The battery of a quadcopter rides on this plate, above the electronics. Coordinates are from the craft's centre, with x toward the tail.

- It rests on eight columns with M3 threads: (±34.1, ±19.7), (−81, ±16.5) and (108, ±10). Screws enter from above.
- Two upright camera supports end in tabs 7 mm long, 2 mm thick and 1.8 mm high, centred at (−77, ±10.5). They must be held without play along x.
- A 1.3 kg battery is tied on with two straps round the plate. At full thrust it presses with 85 N.
- Two 5 mm battery leads rise side by side through the tail, near x = 100 on the centreline.
- With the battery off, it must show from above which way the nose points.
- Radio antennas work close by. Low cost, no tooling, 3,000 a year.

Phenolic laminate is cheap and doesn't shade the antennas, and routing needs no tool of its own. The longest span between columns is 74 mm, toward the tail. With all 85 N at its centre, a 2 mm plate 37 mm wide sees 85 x 74/4/(37 x 2²/6) = 64 MPa, about two thirds of what the sheet bears.

The outline is about 204 mm long and swells to 47.5 mm around the middle columns. A notch 12 mm wide and 21 mm deep in the tail takes both leads with about 1 mm to spare at each side. The outline's edges are chamfered 0.4 mm on both faces, because straps and leads cross them.

The tab slots are 6.96 mm long, for a light press on the 7 mm tabs, and 2.05 mm wide, so the sides slip. Round ears in their corners let a round cutter clear the tabs. An arrow-shaped window points to the nose. The eight holes are 3.2 mm, with lead-ins on top.

The part in FreeCAD (millimetres):

```python
"""Top plate."""

import math
import FreeCAD as App
import Part
from FreeCAD import Vector

DIAGONAL, MOTOR_BEARING = 415, 50  # motor to motor; degrees off the long axis
ARM_ANGLE = 54.5  # the arms' own direction, off the long axis
MOTOR_X = DIAGONAL / 2 * math.cos(math.radians(MOTOR_BEARING))
MOTOR_Y = DIAGONAL / 2 * math.sin(math.radians(MOTOR_BEARING))
ROTORS = {"front left": (-1, -1, 1, 176), "front right": (-1, 1, -1, 184), "rear right": (1, 1, 1, 0), "rear left": (1, -1, -1, 6)}
M3_HOLE = 3.2
LEAD_IN = 0.3
TOP_T = 2
ARM_SCREWS = (171, 184)  # from the motor: into a column, into a press nut
PLATE_CHAMFER = 0.4  # both faces: leads and straps cross these edges
NOTCH_X, NOTCH_W = 92, 12  # the battery leads rise through the top plate's tail
TOP_HALF = [(-82, 0, 2), (-91, 10, 3), (-90, 17, 3), (-84, 21, 6), (-72, 20, 20), (-58, 19.5, 20), (-46, 22, 20), (-34, 24, 20), (-20, 22, 30), (20, 22, 30),
            (34, 24, 20), (50, 20.5, 30), (76, 18, 40), (94, 18, 20), (104, 15, 15), (113, 14.5, 4.5), (113, NOTCH_W / 2, 3), (NOTCH_X, NOTCH_W / 2, 5)]
ARROW = [(-61.5, 0, 1), (-52.5, 6.5, 1), (-52.5, -6.5, 1)]  # window that points forward
FRONT_COLUMN, REAR_COLUMN = (-81, 16.5), (108, 10)
CAMERA_W = 19
CHEEK_T = 2
UPPER_TAB_X = -77
TAB_L = 7
TAB_RELIEF = 1.8
TAB_GRIP, TAB_PLAY = 0.04, 0.05  # a tab is tight between its slot's ends, and slips between its sides


def polar(length, degrees):
    return Vector(length * math.cos(math.radians(degrees)), length * math.sin(math.radians(degrees)), 0)


def both_sides(half):
    """The whole outline from its half at y >= 0."""
    return [*half, *((x, -y, r) for x, y, r in reversed(half) if y)]


def outline(corners):
    """A face from corners (x, y, radius)."""
    rounds = []
    for before, (x, y, radius), after in zip([corners[-1], *corners], corners, [*corners[1:], corners[0]]):
        corner = Vector(x, y, 0)
        a = (Vector(before[0], before[1], 0) - corner).normalize()
        b = (Vector(after[0], after[1], 0) - corner).normalize()
        half = math.acos(a.dot(b)) / 2
        reach = radius / math.tan(half)
        middle = (a + b).normalize()
        rounds.append((corner + a * reach, corner + middle * (radius / math.sin(half) - radius), corner + b * reach))
    edges = []
    for r, s in zip(rounds, [*rounds[1:], rounds[0]]):
        edges.append(Part.Arc(*r).toShape())
        edges.append(Part.LineSegment(r[2], s[0]).toShape())
    return Part.Face(Part.Wire(edges))


def on_arm(along, across=0.0, sx=1, sy=1):
    """Where a point of an arm lies in the craft: along is outward from the motor, across toward the middle of the body's side."""
    p = Vector(MOTOR_X, MOTOR_Y, 0) + polar(along, ARM_ANGLE) + polar(across, ARM_ANGLE + 90)
    return sx * p.x, sy * p.y


QUADRANTS = [rotor[:2] for rotor in ROTORS.values()]
MID_COLUMNS = [on_arm(-ARM_SCREWS[0], 0, *q) for q in QUADRANTS]
END_COLUMNS = [(x, side * y) for x, y in (FRONT_COLUMN, REAR_COLUMN) for side in (-1, 1)]
CHEEK_Y = (CAMERA_W + CHEEK_T) / 2


def mouths(plate, z):
    """The rims of a plate's M3 holes on its face at z."""
    return [e for e in plate.Edges if len(e.Vertexes) == 1 and abs(e.CenterOfMass.z - z) < 0.01]


def tab_slots(x):
    """Slots for the tabs of both cheeks (the camera's supports), with ears in their corners for the cutter."""
    long, wide = TAB_L - TAB_GRIP, CHEEK_T + TAB_PLAY
    end, side, ear = long / 2, wide / 2, TAB_RELIEF / 2
    slots = []
    for y in (CHEEK_Y, -CHEEK_Y):
        center = Vector(x, y, 0)
        edges = []
        for s in (1, -1):
            a, b, c, d, e, f, g = [center + Vector(u, v, 0) * s for u, v in (
                (end, -side), (end, side), (end - ear, side + ear), (end - 2 * ear, side),
                (2 * ear - end, side), (ear - end, side + ear), (-end, side))]
            edges += [Part.LineSegment(a, b).toShape(), Part.Arc(b, c, d).toShape(),
                      Part.LineSegment(d, e).toShape(), Part.Arc(e, f, g).toShape()]
        slots.append(Part.Face(Part.Wire(edges)))
    return slots


up = Vector(0, 0, TOP_T)
plate = outline(both_sides(TOP_HALF)).extrude(up)
plate = plate.makeChamfer(PLATE_CHAMFER, [e for e in plate.Edges if e.BoundBox.ZLength < 0.01])
windows = [face.extrude(up) for face in [outline(ARROW), *tab_slots(UPPER_TAB_X)]]
holes = [Part.makeCylinder(M3_HOLE / 2, TOP_T, Vector(x, y, 0)) for x, y in MID_COLUMNS + END_COLUMNS]
plate = plate.cut(windows + holes)
plate = plate.makeChamfer(LEAD_IN, mouths(plate, TOP_T))

result = plate
Part.show(result)
```
